A drive tray is drawn into its server bay, locked, pushed out and carried by this hand lever, of which 200,000 are needed a year. Measured from its 2.5 mm pivot pin, which stands between ears 11.8 mm apart, the bay's 5 mm thick lip begins 7.0 mm to the left, and its rear face ends up 0.2 to 0.5 mm behind the pin, so the lever must flex; the tray's face, its shut stop, is 4.9 mm ahead, and a latch ledge has its edge 61.7 mm to the right and its rear face 11.4 mm ahead. The lever swings 45° to an anvil, must draw in at least 4 mm against 25 N with 20 N at the hand, release at 3 to 12 N, take a 25 N pull when open, house a spring coil 6.5 mm across and 2.9 mm long, whose two legs run to the right, one 22° toward the front and one 22° toward the rear with the lever shut, and pass 0.5 l/s of air.

The fingers push about 60 mm from the pin and the toe bears at up to 8 mm, so the ratio is 7.5. Shut, the toe reaches 9.5 mm left and sits behind the lip. At 45° it reaches only 6.1 mm and passes it, while the plate's short end meets the bay's face.

I mould the lever in PC-ABS V0, parted at mid-height so that the latch can be a hairpin open along the pull. Its leaves are 1.8 mm thick and the bend 2.2 mm at the nose. The barb overlaps the ledge by 0.9 mm, and a nub between the tabs stops a hard pinch from overbending it. Release force and life need testing.

The toe is 4.8 mm high and widens into the hub. A ring cored into the hub takes the spring. The web behind the plate grows shallower toward the tabs, to let the lever flex. Air enters through a 34 × 6 mm vent with three bars, and a slide forms it with the front face.

The part in FreeCAD (millimetres):

```python
"""Lever. Bowed plate, hub with cam toe, and a hairpin latch whose two leaves end in the pinch tabs.

Drawn shut, with x to the right, y to the rear and z = 0 at mid-height. The pivot pin stands at PIVOT, not at the origin.
"""

import math
import FreeCAD as App
import Part
from FreeCAD import Vector

HALF = 8.3  # half the height of the bezel, the tray's front, which carries the ears and the latch ledge
DRAFT = 1
CORE_DRAFT = 0.6
FACE, WALL, ROOF = -13.2, 1.4, 2.4
MOUTH = HALF - ROOF
EDGE_R = 0.4
LEDGE = -19.7
PIVOT = (-31.3, -8.3)
HUB_HOLE = 2.6
LEVER_HALF, LEVER_X, LEVER_BACK, LEVER_T, BOW = 7.7, -38, -15.4, 1.8, 0.6
INNER_HALF, STEP_Y = MOUTH - 0.3, -14.6  # what enters the bezel is lower than the front plate
LEAF_T, FIXED_X, LEAF_X, HAIRPIN_Y = 1.8, 22.1, 29.7, -10
HAIRPIN_T, HAIRPIN_LEAD = 2.2, 0.7  # the leaves' bend thickens toward its nose, which is chamfered
TAB_END, TAB_R, CURL_Y, CURL, BLEND_Y, BLEND_R = -31.5, 7, -23, 1.5, -17.8, 2.5
GRIP_X, GRIP_Y, GRIP_HALF, GRIP_R = 28.9, -27.5, 4, 1.1
BARB_X, BARB_HALF, BARB_LAND, BARB_RAMP, BARB_PLAY = 31.3, 2.2, 0.4, 4.5, 1  # the play lets the barb snap in, since it swings forward as the hairpin bends
NUB_X = 24.1  # the moving tab stops on a nub of the fixed one, so that a hard pinch can't overbend the hairpin
VENT_X, VENT_L, VENT_W, BARS, BAR_PITCH = 0.3, 34, 6, 3, 9.8
DISH_RIM, DISH_DEPTH = 2, 1.2
WEB_HALF, WEB_BACK = 0.55, ((-27.5, -9.8), (20, -13), (23, -15))  # web and duct grow shallower toward the tabs, so that the lever flexes against the bay's stop
DUCT_BACK, DUCT_T, FLANGE_HALF = WEB_BACK[0][1], 1.8, 4.2
HUB_R, RING_R, SLEEVE_R, HUB_FLOOR = 4.8, 3.6, 2.45, 1.5
NECK_X, NECK_W, ROOT_R = -33.5, 1.2, 0.5
TOE_TIP = (-39.3, -6.8)
TOE_R = 1.5
TOE_HALF = 2.4
TOE_FLAT_X, TOE_ROOTS = -37.8, ((-35.5, -10), (-33.5, -4.1))
PAD_X, RIM_W, RIM_H, RIM_FOOT = 19, 1, 0.4, (2.6, 3.5)
COIL_R = 3
LEG_GAPS = ((HUB_FLOOR, ((-0.3, -6), (5, -5))), (TOE_HALF, ((5, 5), (-5, 5))))  # where the spring's legs leave the hub's ring: floor, and corners from the pivot


def arc_radius(half_chord, sag):
    """The radius of an arc, from half its chord and its height."""
    return (sag**2 + half_chord**2) / (2 * sag)


def edge(start, end, radius=0):
    """A line in plan, or an arc of up to half a turn, which bulges to the left if its radius is positive."""
    start, end = Vector(*start), Vector(*end)
    if radius == 0:
        return Part.LineSegment(start, end).toShape()
    chord = end - start
    sag = abs(radius) - math.sqrt(max(radius**2 - chord.Length**2 / 4, 0))
    left = Vector(-chord.y, chord.x, 0).normalize()
    return Part.Arc(start, (start + end) * 0.5 + left * math.copysign(sag, radius), end).toShape()


def outline(steps):
    """A closed wire in plan. Each step is a point and the radius of the edge that leads to it."""
    return Part.Wire([edge(steps[i - 1][0], *steps[i]) for i in range(len(steps))])


def polygon(points):
    return Part.makePolygon([Vector(*p) for p in [*points, points[0]]])


def prism(points, direction):
    return Part.Face(polygon(points)).extrude(direction)


def tapered(bottom, top, height):
    """The solid between two outlines in plan, the second one raised by the height."""
    return Part.makeLoft([bottom, top.translated(Vector(0, 0, height))], True, True)


def tapered_prism(points, height, draft=DRAFT):
    """A polygon in plan, extruded upward; it narrows if the draft is positive."""
    bottom = polygon(points)
    top = bottom.makeOffset2D(-height * math.tan(math.radians(draft)), 2)
    return tapered(bottom, top.Wires[0], height)


def slot(y, length, width):
    """The outline of a slot around the vent's axis, on the plane at y."""
    x0, x1, r = VENT_X - (length - width) / 2, VENT_X + (length - width) / 2, width / 2
    return Part.Wire([
        Part.LineSegment(Vector(x0, y, -r), Vector(x1, y, -r)).toShape(),
        Part.Arc(Vector(x1, y, -r), Vector(x1 + r, y, 0), Vector(x1, y, r)).toShape(),
        Part.LineSegment(Vector(x1, y, r), Vector(x0, y, r)).toShape(),
        Part.Arc(Vector(x0, y, r), Vector(x0 - r, y, 0), Vector(x0, y, -r)).toShape(),
    ])


def toe_outline():
    """The cam toe in plan: its flat front bears on the bay's locking face, and it flares into the hub."""
    x, y = TOE_TIP
    return outline([
        ((x, y - TOE_R), -TOE_R),
        ((TOE_FLAT_X, y - TOE_R), 0),
        (TOE_ROOTS[0], 0),
        (TOE_ROOTS[1], 0),
        ((x, y + TOE_R), 0),
    ])


def lever_vent():
    """A shallow dish in the lever's front, and four air passages between three bars."""
    front = LEVER_BACK - LEVER_T
    floor = front + DISH_DEPTH
    dish = Part.makeLoft(
        [
            slot(front - 2, VENT_L + 2 * DISH_RIM, VENT_W + 2 * DISH_RIM),
            slot(front, VENT_L + 2 * DISH_RIM, VENT_W + 2 * DISH_RIM),
            slot(floor, VENT_L, VENT_W),
        ],
        True,
        True,
    )
    lean = (DUCT_BACK - floor) * math.tan(math.radians(CORE_DRAFT))
    passages = Part.makeLoft(
        [slot(floor, VENT_L, VENT_W), slot(DUCT_BACK, VENT_L - 2 * lean, VENT_W - 2 * lean)], True, True
    )
    for i in range(BARS):
        x = VENT_X + (i - (BARS - 1) / 2) * BAR_PITCH
        x0, x1 = x - WALL / 2, x + WALL / 2
        bar = Part.makeWedge(x0, floor, -VENT_W, -VENT_W, x0 - lean, x1, DUCT_BACK, VENT_W, VENT_W, x1 + lean)
        passages = passages.cut(bar)
    return dish.fuse(passages)


px, py = PIVOT
front, inner, leaf = LEVER_BACK - LEVER_T, FIXED_X + LEAF_T, LEAF_X - LEAF_T
bend, crotch = (LEAF_X - FIXED_X) / 2, HAIRPIN_Y + LEAF_T - HAIRPIN_T
curl_r = arc_radius(CURL_Y - TAB_END, CURL)
front_r = arc_radius(math.hypot(FIXED_X - BLEND_R - LEVER_X, BLEND_Y - front) / 2, BOW)
back_r = arc_radius((FIXED_X - LEVER_X) / 2, BOW)
lean = math.tan(math.radians(DRAFT))


def lever_plan(inset):
    """The plate and the hairpin in plan, with all walls moved in by the inset."""
    end = TAB_END + inset

    def tip(x, offset):
        """Where the curled wall that starts at x, moved by the offset, meets the tab's end."""
        return x - curl_r + math.sqrt((curl_r + offset) ** 2 - (CURL_Y - end) ** 2), end

    # centres of the plate's rear arc and of the rounded corner between it and the fixed leaf
    bow_x, bow_y = (FIXED_X + LEVER_X) / 2, LEVER_BACK + BOW - back_r
    root_x = FIXED_X - ROOT_R
    root_y = bow_y + math.sqrt((back_r + ROOT_R) ** 2 - (root_x - bow_x) ** 2)
    part = (ROOT_R + inset) / (ROOT_R + back_r)
    corner_x = LEVER_X + inset
    corner_y = bow_y + math.sqrt((back_r - inset) ** 2 - (corner_x - bow_x) ** 2)

    return outline([
        ((corner_x, front + inset), 0),
        ((FIXED_X - BLEND_R, BLEND_Y + inset), front_r + inset),
        ((FIXED_X + inset, BLEND_Y - BLEND_R), BLEND_R + inset),
        # fixed leaf
        ((FIXED_X + inset, CURL_Y), 0),
        (tip(FIXED_X, inset), curl_r + inset),
        (tip(inner, -inset), 0),
        ((inner - inset, CURL_Y), inset - curl_r),
        ((inner - inset, crotch), 0),
        ((leaf + inset, crotch), bend - LEAF_T + inset),
        # moving leaf
        ((leaf + inset, CURL_Y), 0),
        (tip(leaf, inset), curl_r + inset),
        (tip(LEAF_X, -inset), 0),
        ((LEAF_X - inset, CURL_Y), inset - curl_r),
        ((LEAF_X - inset, HAIRPIN_Y), 0),
        ((FIXED_X + inset, HAIRPIN_Y), inset - bend),
        ((FIXED_X + inset, root_y), 0),
        ((root_x + (bow_x - root_x) * part, root_y + (bow_y - root_y) * part), ROOT_R + inset),
        ((corner_x, corner_y), inset - back_r),
    ])


lever = tapered(lever_plan(0), lever_plan(LEVER_HALF * lean), LEVER_HALF)

nose = HAIRPIN_Y + bend
reach = -TAB_END - LEVER_X
profile = prism(
    [
        (-reach, nose + 1, 0),
        (-reach, nose + 1, INNER_HALF - 2 * HAIRPIN_LEAD),
        (-reach, nose - 1, INNER_HALF),
        (-reach, STEP_Y, INNER_HALF),
        (-reach, STEP_Y, LEVER_HALF),
        (-reach, TAB_END, LEVER_HALF),
        (-reach, TAB_END, 0),
    ],
    Vector(2 * reach, 0, 0),
)
tab_edge = min(profile.Edges, key=lambda e: e.CenterOfMass.distanceToPoint(Vector(0, TAB_END, LEVER_HALF)))
profile = profile.makeFillet(TAB_R, [tab_edge])
lever = lever.common(profile)
lever = lever.makeFillet(
    EDGE_R,
    [
        e
        for e in lever.Edges
        if e.BoundBox.ZMin > 0.1 and e.BoundBox.YMin < STEP_Y - 0.1 and e.Length > BLEND_R
    ],
)

skin = LEVER_BACK - BOW  # lies within the plate all along it

# hub and its neck
neck_end = NECK_X + NECK_W


def hub_plan(inset):
    """The hub and its neck in plan, with their walls moved in by the inset."""
    left, right, r = NECK_X + inset, neck_end - inset, HUB_R - inset
    roots = []
    for x in (NECK_X - ROOT_R - px, neck_end + ROOT_R - px):
        y = -math.sqrt((HUB_R + ROOT_R) ** 2 - x**2)
        part = r / (HUB_R + ROOT_R)
        roots.append((py + y, (px + x * part, py + y * part)))
    (left_y, left_root), (right_y, right_root) = roots
    return Part.Wire([
        edge((left, skin), (right, skin)),
        edge((right, skin), (right, right_y)),
        edge((right, right_y), right_root, ROOT_R + inset),
        Part.Arc(Vector(*right_root), Vector(px, py + r, 0), Vector(*left_root)).toShape(),
        edge(left_root, (left, left_y), ROOT_R + inset),
        edge((left, left_y), (left, skin)),
    ])


lever = lever.fuse(tapered(hub_plan(0), hub_plan(INNER_HALF * lean), INNER_HALF))

# web from the hub to the fixed leaf
web = prism(
    [*WEB_BACK, (WEB_BACK[-1][0], skin), (NECK_X + NECK_W / 2, skin), (NECK_X + NECK_W / 2, py)],
    Vector(0, 0, WEB_HALF),
)
lever = lever.fuse(web)

# duct behind the vent, and a flange from it to the hub
(x0, y0), (x1, y1) = WEB_BACK[:2]
x = VENT_X - (VENT_L - VENT_W) / 2
duct = Part.Face(slot(skin, VENT_L + 2 * DUCT_T, VENT_W + 2 * DUCT_T)).extrude(Vector(0, DUCT_BACK - skin, 0))
flange = tapered_prism(
    [(x0 - 1, y0 - WALL), (x, y0 - WALL + (y1 - y0) * (x - x0) / (x1 - x0)), (x, py), (x0 - 1, py)], FLANGE_HALF
)
bounds = tapered_prism([(x0, front), (x1, front), (x1, y1), (x0, y0)], LEVER_HALF)
lever = lever.fuse(duct.fuse(flange).common(bounds))

# pad that stops the lever on the bezel's face
pad = FACE + MOUTH * lean
pad_x0, pad_x1 = PAD_X - WALL / 2, PAD_X + WALL / 2
lever = lever.fuse(
    tapered_prism([(pad_x0, skin), (pad_x1, skin), (pad_x1, pad), (pad_x0, pad)], HALF - ROOF / 2)
)

lever = lever.fuse(Part.Face(toe_outline()).extrude(Vector(0, 0, TOE_HALF)))

# barb, with its ramp to the rear, and the nub
catch = LEDGE + BARB_PLAY
barb = prism(
    [
        (leaf + LEAF_T / 2, catch),
        (BARB_X, catch),
        (BARB_X, catch + BARB_LAND),
        (leaf + LEAF_T / 2, catch + BARB_LAND + BARB_RAMP),
    ],
    Vector(0, 0, BARB_HALF),
)
nub = Part.makeBox(LEAF_T, WALL, BARB_HALF, Vector(NUB_X - LEAF_T, GRIP_Y - WALL / 2, 0))
lever = lever.fuse(barb).fuse(nub)

# grip rib of the moving tab
grip_r = arc_radius(GRIP_HALF, GRIP_R)
grip_mid = GRIP_X + GRIP_R - grip_r + math.sqrt(grip_r**2 - (GRIP_HALF / 2) ** 2)
grip_top, grip_base = Vector(GRIP_X, GRIP_Y, GRIP_HALF), Vector(GRIP_X, GRIP_Y, 0)
grip_foot = Vector(GRIP_X + GRIP_R, GRIP_Y, 0)
grip = Part.Wire([
    Part.LineSegment(grip_top, grip_base).toShape(),
    Part.LineSegment(grip_base, grip_foot).toShape(),
    Part.Arc(grip_foot, Vector(grip_mid, GRIP_Y, GRIP_HALF / 2), grip_top).toShape(),
])
lever = lever.fuse(Part.Face(grip).revolve(grip_base, Vector(0, 0, 1), 360))

# the hub is cored out
core = Part.Face(
    polygon([
        (px + SLEEVE_R, py, HUB_FLOOR),
        (px + RING_R - 0.1, py, HUB_FLOOR),
        (px + RING_R, py, INNER_HALF),
        (px + SLEEVE_R - 0.1, py, INNER_HALF),
    ])
).revolve(Vector(px, py, 0), Vector(0, 0, 1), 360)
core = core.makeFillet(0.25, [e for e in core.Edges if e.BoundBox.ZMax < HUB_FLOOR + 0.1])
lever = lever.cut(core)

lever = lever.fuse(lever.mirror(Vector(0, 0, 0), Vector(0, 0, 1)))

for z, gap in LEG_GAPS:
    coil = Part.makeCylinder(COIL_R, INNER_HALF, Vector(px, py, z))
    leg = tapered_prism([PIVOT, *[(px + x, py + y) for x, y in gap]], INNER_HALF, -DRAFT)
    lever = lever.cut(leg.translated(Vector(0, 0, z)).cut(coil))

# rim of the label panel
rim_x, rim_y, z, (foot_w, foot_h) = LEVER_X + 0.2, front + RIM_H, LEVER_HALF, RIM_FOOT
rim = prism(
    [
        (rim_x, rim_y, -z),
        (rim_x + foot_w, rim_y, -z),
        (rim_x + foot_w, rim_y, foot_h - z),
        (rim_x + RIM_W, rim_y, foot_h - z),
        (rim_x + RIM_W, rim_y, z),
        (rim_x, rim_y, z),
    ],
    Vector(0, -2 * RIM_H, 0),
)
lever = lever.fuse(rim).cut(lever_vent())

lever = lever.cut(Part.makeCylinder(HUB_HOLE / 2, 2 * HALF, Vector(px, py, -HALF)))

result = lever.removeSplitter()
Part.show(result)
```
